Smoke leaves a laser's cutting chamber through a 71 mm bore in a 10 mm aluminium plate, into a steel tube 75 mm outside and 71 mm inside. This part joins tube to plate, and must come off for cleaning.

Measured from the bore's centre, the plate has M4 threads 48 mm to the left and right, a roof lies 43 mm above, and support arms, 92 mm to the left and 72 mm to the right, end 48 mm below. A sensor's nut, 15 mm across its corners, sits 44 mm right and 32 mm up. The tube turns down 50 mm behind the plate, where the hose may hang with 50 N. Air is warm and sticky with adhesive smoke; 40 a year.

Tube and flange become one weldment, so the flange is mild steel like the tube. It is a flat laser-cut blank, 3 mm thick, which takes a weld to a 2 mm tube without much warping.

The bore is 71 mm, flush with plate and tube, so there is no ledge for sticky dust. The round part is 83 mm across. That gives a 4 mm shelf outside the tube for the weld and stays 1.5 mm under the roof.

Two ears, 112 mm over their ends and 18 mm wide, reach the threads. Their 4.5 mm holes lie 10.5 mm outside the tube, which leaves room for a screw head beside the weld. The ears lie level, where there is space; above, the roof is in the way.

The hose gives 50 N × 50 mm = 2.5 N·m. Levered about the flange's lower edge, 41.5 mm below the screws, that pulls each screw with 30 N.

CAD program (CadQuery, mm):

```python
"""Fume flange. The bore's centre is at x = 0, z = 28, and the plate's rear face at y = 115; x points right, y away from the chamber, z up."""

import cadquery as cq

SIDES = (-1, 1)
SHEET = 2  # sheet thickness, also the tube's wall
CLEARANCE = {3: 3.4, 4: 4.5, 4.8: 5.5, 5: 5.5, 6: 6.6, 8: 9, 10: 11}
PLATE_Y = 105
PLATE_T = 10
PLATE_BACK = PLATE_Y + PLATE_T
FUME_AT = (0, 28)
FLANGE_T = 3
SPIGOT_D = 75

FLANGE_SCREWS = [(FUME_AT[0] + side * 48, FUME_AT[1]) for side in SIDES]

rear = cq.Workplane("XZ", origin=(0, PLATE_BACK, 0))
ears = rear.pushPoints([FUME_AT]).slot2D(112, 18).extrude(-FLANGE_T)

result = (
    rear.pushPoints([FUME_AT])
    .circle((SPIGOT_D + 8) / 2)
    .extrude(-FLANGE_T)
    .union(ears)
    .pushPoints([FUME_AT])
    .hole(SPIGOT_D - 2 * SHEET)
    .pushPoints(FLANGE_SCREWS)
    .hole(CLEARANCE[4])
)
```
